Six motor leads, each 7.6 mm thick, run along the flank of a drone's cast motor mount, and the rotors' wash would shake them loose. A clip must hold them there as one bundle. The flank offers two 2.8 mm holes for 3.5 × 9.5 mm tapping screws, 48 mm apart across the run of the leads; the middle of the bundle passes about 15 mm out from the flank. Screws are driven from outside, and the leads are threaded through afterwards. The clip sees rain, dust and vibration, and 80,000 are needed a year.

Six leads need about 23 × 15 mm when they lie in two rows of three, and more where they cross. A bridge on two legs gives them 36 mm between the legs and 22.5 mm under the bridge. That alone would enclose the leads but not hold them: 13 mm of play would be left across the bundle and 7.5 mm through it, and in the wash they would chafe on the bridge. So the bridge has two slots of 6 × 2 mm, 26 mm apart, for a 4.8 mm cable tie that draws the bundle against it once the leads are threaded, and a 1 mm radius along its lower edges, where the leads bear. The bridge's height follows from the tie: half of the 15 mm bundle under 22.5 mm puts its middle 15 mm out from the flank, where the leads pass. With 28.5 mm under the bridge, the tie would pull them out to 21 mm.

The short screws settle the legs' shape. Each leg is a 12 mm tube with a 2.5 mm floor at its foot. The screw drops down the tube, and its head clamps the floor against the flank. The bore narrows from 8.2 to 7.4 mm, which still passes a pan head of up to 7 mm and keeps the wall at 1.9 mm all the way down.

In PA6-GF30 the clip moulds without slides. The mould parts 1 mm up the side of the 2.5 mm bridge, where the radius ends, and pins from above core the legs and the slots. The bridge reaches 2 mm past the legs at each end, so that the radius runs clear of them.

The model, in CadQuery:

```python
"""Lead clip."""

import cadquery as cq

DRAFT = 1
CLIP_LEGS = [(0, 24), (0, -24)]
CLIP_HIGH = 25
TIE_SLOTS = (13, -13)  # for a 4.8 mm cable tie round the leads


def down_from(z):
    """A workplane at height z that faces down."""
    return cq.Workplane(cq.Plane(origin=(0, 0, z), xDir=(1, 0, 0), normal=(0, 0, -1)))


def make_lead_clip():
    plate = (
        cq.Workplane("XY", origin=(0, 0, CLIP_HIGH - 2.5))
        .placeSketch(cq.Sketch().rect(15, 64).vertices().fillet(5))
        .extrude(2.5, taper=5)
        .faces("<Z")
        .edges()
        .fillet(1)  # the leads bear on these edges
    )
    slots = (
        down_from(CLIP_HIGH)
        .pushPoints([(0, y) for y in TIE_SLOTS])
        .rect(6, 2)
        .extrude(2.5, taper=DRAFT)
    )
    legs = (
        down_from(CLIP_HIGH - 2.5)
        .pushPoints(CLIP_LEGS)
        .circle(12 / 2)
        .extrude(CLIP_HIGH - 2.5, taper=DRAFT)
    )
    bores = (
        down_from(CLIP_HIGH)
        .pushPoints(CLIP_LEGS)
        .circle(8.2 / 2)
        .extrude(CLIP_HIGH - 2.5, taper=DRAFT)
    )
    screw_holes = (
        down_from(2.5)
        .pushPoints(CLIP_LEGS)
        .circle(3.9 / 2)
        .extrude(2.5, taper=DRAFT)
    )
    return plate.cut(slots).union(legs).cut(bores).cut(screw_holes)


result = make_lead_clip()
```
